We need the upright at the left front of a delivery robot's cargo frame. It stands between a cross member and the rail round the hold, both 20 mm square tube of aluminium 6063-T6, and two shell parts are screwed to it. Heights are from the cross member's top face.

- The rail's underside is at 230 mm.
- The side panel's plastic cleats touch the outer (left) face at 50 and 188 mm.
- The front corner cover's lugs stand before the front face at 78 and 164 mm, on 2 mm shims.
- Each of the four takes one 4.2 mm tapping screw with an 8 mm head, driven from the post's far side.
- A 400 N pull on the locked lid comes down through this post and its right-hand partner, 420 mm away. The lock sits midway between them, on bars welded across the rail, and its bolt takes the pull 77 mm behind the posts' axes.

Twenty a year, outdoors under a shell.

The post carries half of 400 N, and has to offer screw seats on two faces. Square tube of 20 x 20 x 1.5 mm in aluminium 6063-T6 matches both neighbours and gives those faces for nothing. It is sawn to 230 mm and welded at both ends.

Every screw place is a pair of holes. The wall that faces the screwdriver has 9 mm, so that the head goes inside; the wall against the shell part has 4.5 mm, and the head bears on it. That way the tube isn't squeezed, and a 19 mm screw is long enough. The cleats' pairs run from right to left, the lugs' pairs from rear to front.

The two directions are at least 24 mm apart in height, so screws don't meet inside. At a pair of holes about 91 mm² of wall is left, and 200 N makes 2 MPa there.

Bending counts for more. The lock's place behind the posts makes 200 N x 77 mm = 15 N m fore and aft, and the bars under it bring at most 400 N x 420 mm / 8 = 21 N m sideways. If the post's top took all of both, the tube's section modulus of 637 mm³ would put 57 MPa in the upper weld, 59 with the straight pull, where welded 6063-T6 yields at about 65. The holes would see less than 80 MPa, and lie far enough from the welds to keep the full yield of 160 or more. The rail and the bars take part of the bending, so the tube holds.

CAD program (build123d, mm):

```python
"""Left nose post. x points to the robot's right and y forward, from the tube's axis; z is the height above the floor, and the cross member's top face is at z = 262."""

from build123d import *

UP = (Align.CENTER, Align.CENTER, Align.MIN)
CUT = Mode.SUBTRACT
CLEAR = {2.2: 2.6, 2.9: 3.2, 3: 3.4, 4: 4.5, 4.2: 4.5, 5: 5.5, 6: 6.6}  # clearance holes
RIVET_HOLE = 6
RIVET_HEAD = 7
TUBE = 20
TUBE_WALL = 1.5
HALF = TUBE / 2
STRINGER_Z = 272
TOP_Z = 502
CROSS_Z = STRINGER_Z - TUBE
CLEAT_ZS = (312, 450)
EAR_ZS = (340, 426)


def aim(point, way, x_dir=None):
    """A place whose z points along way."""
    return Location(Plane(origin=point, z_dir=way, x_dir=x_dir))


def bore(d, start, way, depth, mode=CUT):
    """A cylinder from a point along a way."""
    with Locations(aim(start, way)):
        return Cylinder(d / 2, depth, align=UP, mode=mode)


HEAD_HOLE = 9
SUNK = (HEAD_HOLE, CLEAR[4.2])
WAYS = {sign + name: Vector(way) * (1 if sign == "+" else -1) for sign in "+-" for name, way in (("X", (1, 0, 0)), ("Y", (0, 1, 0)), ("Z", (0, 0, 1)))}
RIGHT_NOSE_POST, LEFT_NOSE_POST = (("Z", CROSS_Z + HALF, TOP_Z - HALF, [(z, inner, *SUNK) for z in CLEAT_ZS] + [(z, "-Y", *SUNK) for z in EAR_ZS]) for inner in ("-X", "+X"))


def wall_pair(middle, side, near, far):
    """The holes across a tube at a point of its axis, each as (mouth, way in, diameter, depth)."""
    out = WAYS[side]
    if near == far:
        return [(middle + out * HALF, -out, near, TUBE)]
    return [(middle + out * s * HALF, out * -s, d, TUBE_WALL) for s, d in ((1, near), (-1, far)) if d]


def tube_holes(axis, holes):
    return [hole for at, *sizes in holes for hole in wall_pair(WAYS["+" + axis] * at, *sizes)]


def wall_hole(mouth, way, d, depth):
    bore(d, mouth, way, depth)
    if d == RIVET_HOLE:
        with Locations(aim(mouth, way)):
            Cone(RIVET_HEAD / 2, d / 2, (RIVET_HEAD - d) / 2, align=UP, mode=CUT)


def tube(axis, start, end, holes, width=TUBE, wall=TUBE_WALL):
    with BuildPart() as length:
        with BuildSketch(Plane(WAYS["+" + axis] * start, WAYS["+X" if axis != "X" else "+Y"], WAYS["+" + axis])):
            Rectangle(width, TUBE)
            Rectangle(width - 2 * wall, TUBE - 2 * wall, mode=CUT)
        extrude(amount=end - start)
        for hole in tube_holes(axis, holes):
            wall_hole(*hole)
    return length.part


result = tube(*LEFT_NOSE_POST)
```
